This part keeps a valve's return spring preloaded between two plastic end pieces, so that a fitter can handle the pack without danger. Distances run from the outer face of the fixed end piece's floor, in mm.

- Fixed end piece: floor 2.2 thick, hole Ø5.5. A steel washer, 4.3 × 9 × 0.8, lies on the floor's far side, and a cap pin stands 2.0 beyond that floor.
- Sliding end piece: its floor, 2.2 thick with a Ø6.4 hole, starts 41.6 away on the other side when the valve is closed. Behind it is a bore at least Ø10.6.
- A loose pack may grow by 3 before it is caught.
- At full opening a piston pin comes to 49.5 inside that bore.
- Pull in a loose pack: 410 N, for years in store.
- The pack is closed for good in one press stroke, which must not crush the plastic.
- Greased air, -20 to +80 °C.
- Quantity: 36,000 a year.

From the datum to the underside of the head is 41.6 + 2.2 + 3 = 46.8 mm. The head, 9.5 mm across and 1.5 thick, ends at 48.3 mm and stays 1.2 mm off the piston pin at full opening. The rod is 6 mm thick, so it slides freely in the 6.4 mm hole.

The other end must pass through the fixed piece before it is closed. There the rod steps down to a 5.4 mm neck, exactly as long as the floor is thick. The washer stands on the end of the neck, so the 2.5 kN of setting force goes into brass and passes by the plastic.

A hollow tail, 4 mm outside and 2.8 inside, goes through the washer and is rolled over to 6.2 mm. It rises 1.4 mm above the floor and leaves 0.6 mm to the cap pin. Its wall of 6.4 mm² carries 410 N at 64 MPa.

The wire is brass C220, with 10 % zinc. It heads and rolls well and does not rust, and cold worked by the heading it yields at over 200 MPa, three times the stress in the tail. Brass C260 heads and rolls without cracking too, but it is not safe for years in store. With 30 % zinc, cold worked and under a lasting pull, it can crack in damp air that holds a trace of ammonia, and a loose pack would then fly apart with 410 N. The rolled rim cannot be stress relieved beside the plastic, so the safety must come from the alloy, and C220 very rarely cracks in this way. Cold heading from wire forms the head, steps and tail with hardly any waste.

The part in CadQuery (millimetres):

```python
"""Connector. Holds a pack's preload. Its head slides in the sliding (long) end piece; its hollow tail is rolled over a steel washer,
which stands on the neck's shoulder, so that the 2.5 kN of setting pass by the plastic. Cold headed from brass C220 wire: C260, with 30 % zinc, can crack in store."""

import cadquery as cq

LENGTH = 334.4
CAP_FLOOR = 5.2
CROWN_X = 44.5  # the piston's crown, from the middle of LENGTH, valve closed
CROWN_T = 6.5
RETAINER_FLOOR = 2.2
LONG_L, SHORT_L = 58.7, 10.7
ROD_D = 6
ROD_HEAD = (9.5, 1.5)
ROD_NECK_D = 5.4
ROD_FREE = 3
ROD_TAIL, CLINCH = (4, 2.8), (6.2, 0.6)  # the hollow tail, outside and bore; rolled over, diameter and height
PACK_WASHER = (4.3, 9, 0.8)  # ISO 7089 M4
PISTON_SEAT, CAP_SEAT = CROWN_X + CROWN_T, LENGTH / 2 - CAP_FLOOR
PACK_L = CAP_SEAT - PISTON_SEAT
ROD_L = PACK_L - LONG_L - SHORT_L + RETAINER_FLOOR + ROD_FREE


def turned(profile):
    """A solid of revolution from (radius, height) corners."""
    return cq.Workplane("XZ").polyline(profile).close().revolve(360, (0, 0, 0), (0, 1, 0))


def connector_profile():
    """From the axis at the head to the foot of the tail; the floor of the fixed (short) end piece stands on the shoulder at z = 0."""
    head, thick = ROD_HEAD[0] / 2, ROD_HEAD[1]
    return [(0, -ROD_L - thick), (head, -ROD_L - thick), (head, -ROD_L), (ROD_D / 2, -ROD_L), (ROD_D / 2, 0),
            (ROD_NECK_D / 2, 0), (ROD_NECK_D / 2, RETAINER_FLOOR), (ROD_TAIL[0] / 2, RETAINER_FLOOR)]


tail, bore, rim, washer_top = ROD_TAIL[0] / 2, ROD_TAIL[1] / 2, CLINCH[0] / 2, RETAINER_FLOOR + PACK_WASHER[2]
top = washer_top + CLINCH[1]

result = turned([*connector_profile(), (tail, washer_top), (rim, washer_top), (rim, top), (bore, top), (bore, RETAINER_FLOOR), (0, RETAINER_FLOOR)])
```
